An air drive's piston pushes its slide through a fork that comes out of the barrel to the front, 28° above level, and this body passes that push, up to 393 N either way, to the slide plate. Coordinates are x from the slide's middle, y back from the bore axis and z up from the base, with the bore at z = 24: the plate's front face is at y = -16.5, with M4 screws at x = ±9 and 4 mm dowels at x = ±16, all at z = 62.25. The fork is 28 mm long in x, 20 mm across, reaches 27 mm from the axis and must float across the stroke; between its legs runs a 13 mm band, lifted to 27.3 mm. The body must pass clear over the barrel's face, 20 mm from the axis, and over the encoder, whose top is at z = 25. Steel covers and sprung band pressers 3 mm thick go on both ends, x = ±47, with M3 screws at (-21.5, 62) and (-31.6, 40.8) in y and z, and a magnet holder is screwed to the front at z = 36.5, with a 3 mm peg at z = 46.5. At the ends of the stroke shock absorbers strike the covers, and the body takes that too: at an absorber's limit, 20 J in 16 mm, it is 1,250 N on average. 1,000 bodies are made a year.

The body needs one constant section with a channel for the band, so it is a 6063-T6 profile, sawn, milled to 94 mm and anodised.

The channel is 14.4 mm wide, 0.7 mm clear of the band each side, and its roof lies 29 mm from the axis, 1.7 mm above the lifted band.

The fork's pocket is milled from below. It is 28.1 mm long, so the fork is close along the stroke, and it runs 5 mm further to the front than the legs. This gives the float across, and keeps the cutter's 5 mm corners clear of the legs. A front wall of 3 mm remains, with holes for the magnet holder's screw and peg.

Of the two dowel seats one is round and the other a slot, so the pair can't bind. Along the stroke the round seat's dowel can take the absorber's 1,250 N even without the screws' grip: on 4 x 5 mm that is 63 MPa, and 6063-T6 yields at about 160 MPa. Each end has two M3 threads and a shallow seat that takes the presser's stem flush under the cover.

The part in OpenSCAD (millimetres):

```openscad
// Side body. Reaches down from the slide round the cover band, and takes the yoke's fork in its pocket.

$fn = 96;
eps = 0.01;

BORE_Z = 24;
SLOT_ANGLE = 28;  // above level, toward the front
SIDES = [-1, 1];
REAMED_OFF = 0.2;
M3 = [3, 0.5, 2.5];
M4 = [4, 0.7, 3.3];
BARREL_TOP = 42;
RAIL_SEAT = BARREL_TOP + 1;
BLOCK_H = 14;
BLOCK_TOP = RAIL_SEAT + BLOCK_H;
SLIDE_TOP = 67.5;
SLIDE_EDGE = -16.5;

// between the plate and the side body
JOINT_Z = (SLIDE_TOP + BLOCK_TOP) / 2;
JOINT_SCREW_X = 9;
JOINT_DOWEL_X = 16;
JOINT_THREAD_DEEP = 9.5;
JOINT_DOWEL = [4, 10];
DOWEL_PLAY = 0.03;
DOWEL_SLOT = 5;

SIDE_L = 94;
SIDE_FRONT = -36.5;
SIDE_TOP = 66.5;
SIDE_LOW = 26.5;
SIDE_R = 2.5;

// the channel for the lifted cover band
ROOF_N = 29;
CHANNEL_W = 14.4;
CHEEK_N = 21;

POCKET_FRONT = -33.5;
POCKET_TOP = 49.5;
POCKET_CORNER = 5;
FORK_PLAY = 0.1;  // the coats take 0.035 of the play

UPPER_SCREW = [-21.5, 62];
PRESSER_SCREW_N = 35.8;
COVER_THREAD_DEEP = 10.2;
PRESSER_T = 3;
PRESSER_R = 2.9;
PRESSER_PLAY = 0.15;
HOLDER_SCREW_Z = 36.5;
HOLDER_PEG_Z = 46.5;
HOLDER_PEG_D = 3;
TAPPING_HOLE = 3.2;
HOLDER_HOLES = [[HOLDER_SCREW_Z, TAPPING_HOLE], [HOLDER_PEG_Z, HOLDER_PEG_D + 0.1]];
BLADE_L = 28;
SLOT_COS = cos(SLOT_ANGLE);
SLOT_SIN = sin(SLOT_ANGLE);

// y and z of a point that lies t up across the barrel's slot, where the fork comes out, and n out from the bore axis.
function slot(t, n) = [t * SLOT_SIN - n * SLOT_COS, BORE_Z + t * SLOT_COS + n * SLOT_SIN];

function slope_at_z(n, z) = slot((z - BORE_Z - n * SLOT_SIN) / SLOT_COS, n);

LOWER_SCREW = slot(0, PRESSER_SCREW_N);
seat_deep = JOINT_DOWEL[1] / 2 + 0.5;

function xy(p) = [p[0], p[1]];

// The arc of radius r that rounds corner p between its neighbours a and b.
function corner_arc(a, p, b, r) =
    let (
        u = (a - p) / norm(a - p),
        v = (b - p) / norm(b - p),
        half = acos(u * v) / 2,
        centre = p + (u + v) / norm(u + v) * r / sin(half),
        first = p + u * r / tan(half) - centre,
        last = p + v * r / tan(half) - centre,
        start = atan2(first[1], first[0]),
        turn = (atan2(last[1], last[0]) - start + 540) % 360 - 180,
        steps = ceil($fn * abs(turn) / 360)
    )
    [for (i = [0:steps]) centre + r * [cos(start + turn * i / steps), sin(start + turn * i / steps)]];

// A face through [u, v] corners; a third number rounds that corner.
module outline(points) {
    count = len(points);
    polygon([
        for (i = [0:count - 1])
            let (p = points[i])
            each len(p) > 2
                ? corner_arc(xy(points[(i + count - 1) % count]), xy(p), xy(points[(i + 1) % count]), p[2])
                : [p]
    ]);
}

// A drill's cut from z = 0 downward, with its point.
module drilled(d, deep, point = 140) {
    tip = d / 2 / tan(point / 2);
    rotate_extrude()
        polygon([[0, eps], [d / 2, eps], [d / 2, -deep], [0, -deep - tip]]);
}

function drill_depth(thread, deep) = deep + 3 * thread[1];

// A blind tapped hole from z = 0 downward.
module tapped(thread, deep, point = 140) {
    drilled(thread[2], drill_depth(thread, deep), point);
    translate([0, 0, -deep])
        cylinder(d = thread[0], h = deep + eps);
}

// A blind reamed hole from z = 0 downward; its drill runs 1 mm further.
module reamed(d, deep) {
    drilled(round((d - REAMED_OFF) * 10) / 10, deep + 1, 118);
    translate([0, 0, -deep])
        cylinder(d = d, h = deep + eps);
}

// The seat of a dowel that only clocks a piece: close across, free along.
module dowel_slot(at) {
    d = JOINT_DOWEL[0] + DOWEL_PLAY;
    translate(at)
        hull()
            for (side = SIDES)
                translate([side * (DOWEL_SLOT - d) / 2, 0])
                    circle(d = d);
}

module side_body_section() {
    half = CHANNEL_W / 2;
    tip = slot(half, (half * SLOT_SIN - SLIDE_EDGE - 0.3) / SLOT_COS + 1);
    outline([
        [SLIDE_EDGE, SIDE_TOP],
        [SIDE_FRONT, SIDE_TOP, SIDE_R],
        [SIDE_FRONT, SIDE_LOW, SIDE_R],
        slope_at_z(CHEEK_N, SIDE_LOW),
        concat(slot(-half, CHEEK_N), 0.4),
        concat(slot(-half, ROOF_N), 1),
        concat(slot(half, ROOF_N), 1),
        tip,
        [SLIDE_EDGE, tip[1]]
    ]);
}

module fork_pocket(open_to) {
    half = (BLADE_L + FORK_PLAY) / 2;
    outline([
        [-half, open_to],
        [-half, POCKET_FRONT, POCKET_CORNER],
        [half, POCKET_FRONT, POCKET_CORNER],
        [half, open_to]
    ]);
}

// The recess for a band presser's stem, in y and z.
module presser_seat() {
    translate([0, BORE_Z])
        rotate(90 - SLOT_ANGLE)
            hull()
                for (n = [ROOF_N - 2, PRESSER_SCREW_N])
                    translate([0, n])
                        circle(r = PRESSER_R + PRESSER_PLAY);
}

// The cover's screw holes and the presser's recess in the end at +x.
module end_cuts() {
    for (at = [UPPER_SCREW, LOWER_SCREW])
        translate([SIDE_L / 2, at[0], at[1]])
            rotate([0, 90, 0])
                tapped(M3, COVER_THREAD_DEEP, point = 118);
    translate([SIDE_L / 2 - PRESSER_T - PRESSER_PLAY, 0, 0])
        rotate([90, 0, 90])
            linear_extrude(PRESSER_T + PRESSER_PLAY + eps)
                presser_seat();
}

difference() {
    rotate([90, 0, 90])
        linear_extrude(SIDE_L, center = true)
            side_body_section();

    linear_extrude(POCKET_TOP)
        fork_pocket(SLIDE_EDGE + eps);

    for (side = SIDES) {
        mirror([side < 0 ? 1 : 0, 0, 0])
            end_cuts();
        translate([side * JOINT_SCREW_X, SLIDE_EDGE, JOINT_Z])
            rotate([-90, 0, 0])
                tapped(M4, JOINT_THREAD_DEEP);
    }

    translate([-JOINT_DOWEL_X, SLIDE_EDGE, JOINT_Z])
        rotate([-90, 0, 0])
            reamed(JOINT_DOWEL[0] + DOWEL_PLAY, seat_deep);

    translate([0, SLIDE_EDGE + eps, 0])
        rotate([90, 0, 0])
            linear_extrude(seat_deep + eps)
                dowel_slot([JOINT_DOWEL_X, JOINT_Z]);

    for (hole = HOLDER_HOLES)
        translate([0, POCKET_FRONT + eps, hole[0]])
            rotate([90, 0, 0])
                cylinder(d = hole[1], h = POCKET_FRONT - SIDE_FRONT + 2 * eps);
}
```
